- Lever on a micro servo's output, carrying a 0.8 mm spring wire that works a model railway turnout.
- Datum: the output axis and the end face of its spline.
- Spline: 4.8 mm over 20 teeth, 0.25 mm deep, 2.6 mm long. In its end face the gear has a pilot hole, 1.6 mm across and 4.6 mm deep, for a 2 mm centre screw, which is normally not fitted.
- The servo's case begins 2.8 mm behind the end face.
- The wire is anchored on one side of the axis and crosses it. A turnout pushes on it sideways with 1.4 N, or 2.3 N if its blades jam, 25 mm beyond the axis. The anchorage must resist turning.
- A baseboard lies 6.2 mm from the axis on the turnout's side. On the other side there is 18 mm of room.
- The lever must go on in small angular steps and come off by hand tools.
- 3,000 a year, with tooling shared with servos sold alone.

To hold the wire against turning, the arm has holes at 5.6, 8.3 and 11 mm from the axis. In the first and last of them the wire is gripped over 5.4 mm, and with jammed blades the outer hole takes about 2.3 × 30.6 / 5.4 = 13 N. At the inner hole the arm is 3.9 mm wide and 1.5 mm thick. It bends there at 70 N mm / 3.8 mm³ = 18 MPa, which PA6 carries easily.

Moulding forms the internal spline directly, and its 20 teeth give steps of 18 degrees. The socket is 0.1 mm smaller than the shaft's spline and 2.5 mm deep, so the horn is pressed on. That interference is no more than the moulding tolerance. A bore and a recess are therefore there for a centre screw, but only on servos sold alone. The bore is 2.2 mm, because one of 2 mm would give the 2 mm screw no clearance, and its thread would bite in the horn instead of drawing it down. In this drive the screw can't be fitted: the wire is bent on before the horn is pressed home, and it crosses the hub's front 1 mm beside the axis, in the way of screw and driver. A horn that sits loose here must be changed, with its wire, for one that grips.

The hub is 6.6 mm across. That leaves 0.95 mm of wall outside the spline and 2.9 mm to the baseboard. Fillets of 3 mm blend the arm into the hub.

The model, in build123d:

```python
"""Horn. Single arm with three holes, pressed on the spline in any of its 20 places. The seat for a centre screw stays empty.
Z = 0 is the hub's end toward the servo's case, and Z runs away from the case; the end face of the gear's spline lies at Z = 2.5.
Z_OUTPUT and Z_HORN are the places of the gear and the horn along the axis, from the servo's mounting face."""

import math
from build123d import *

Z_OUTPUT = 1.3
OUTPUT_H = 8.9
SPLINE_D = 4.8
SPLINE_TEETH = 20
SPLINE_DEPTH = 0.25
SPLINE_GRIP = 0.1
Z_HORN, HORN_H, HORN_HUB_D, HORN_EDGE_R = 7.7, 4.1, 6.6, 0.3
ARM_T, ARM_ROOT_W, ARM_TIP_W, ARM_BLEND_R = 1.5, 4.8, 3.1, 3
HORN_HOLES, HORN_HOLE_D = (5.6, 8.3, 11), 1
HORN_RECESS_D, HORN_RECESS_H, HORN_BORE_D = 4.6, 0.8, 2.2  # the bore clears a 2 mm screw
UP = (Align.CENTER, Align.CENTER, Align.MIN)


def polar(radius, degrees):
    return radius * math.cos(math.radians(degrees)), radius * math.sin(math.radians(degrees))


def spline_outline(diameter, first_tooth=0):
    """Servo output spline, 4.8 with 20 teeth."""
    step, tip, root = 360 / SPLINE_TEETH, diameter / 2, diameter / 2 - SPLINE_DEPTH
    tooth = ((root, -0.4), (tip, -0.12), (tip, 0.12), (root, 0.4))
    with BuildSketch(mode=Mode.PRIVATE) as outline:
        Polygon(*[polar(radius, first_tooth + (k + share) * step) for k in range(SPLINE_TEETH) for radius, share in tooth], align=None)
    return outline.sketch


with BuildPart() as horn:
    Cylinder(HORN_HUB_D / 2, HORN_H - ARM_T, align=UP)
    with BuildSketch(Plane.XY.offset(HORN_H)) as arm:
        Circle(HORN_HUB_D / 2)
        Polygon((0, -ARM_ROOT_W / 2), (HORN_HOLES[-1], -ARM_TIP_W / 2), (HORN_HOLES[-1], ARM_TIP_W / 2), (0, ARM_ROOT_W / 2), align=None)
        with Locations((HORN_HOLES[-1], 0)):
            Circle(ARM_TIP_W / 2)
        fillet(arm.vertices().filter_by_position(Axis.X, 0, HORN_HUB_D / 2), ARM_BLEND_R)
    extrude(amount=-ARM_T)
    fillet(horn.faces().sort_by(Axis.Z)[-1].edges() + horn.faces().sort_by(Axis.Z)[0].edges(), HORN_EDGE_R)
    extrude(spline_outline(SPLINE_D - SPLINE_GRIP), amount=Z_OUTPUT + OUTPUT_H - Z_HORN, mode=Mode.SUBTRACT)
    Cone((SPLINE_D + SPLINE_GRIP) / 2, SPLINE_D / 2 - 2 * SPLINE_DEPTH, 2 * SPLINE_DEPTH, align=UP, mode=Mode.SUBTRACT)
    with Locations((0, 0, HORN_H)):
        CounterBoreHole(HORN_BORE_D / 2, HORN_RECESS_D / 2, HORN_RECESS_H)
    with Locations([(x, 0, HORN_H) for x in HORN_HOLES]):
        Hole(HORN_HOLE_D / 2)

result = horn.part
```
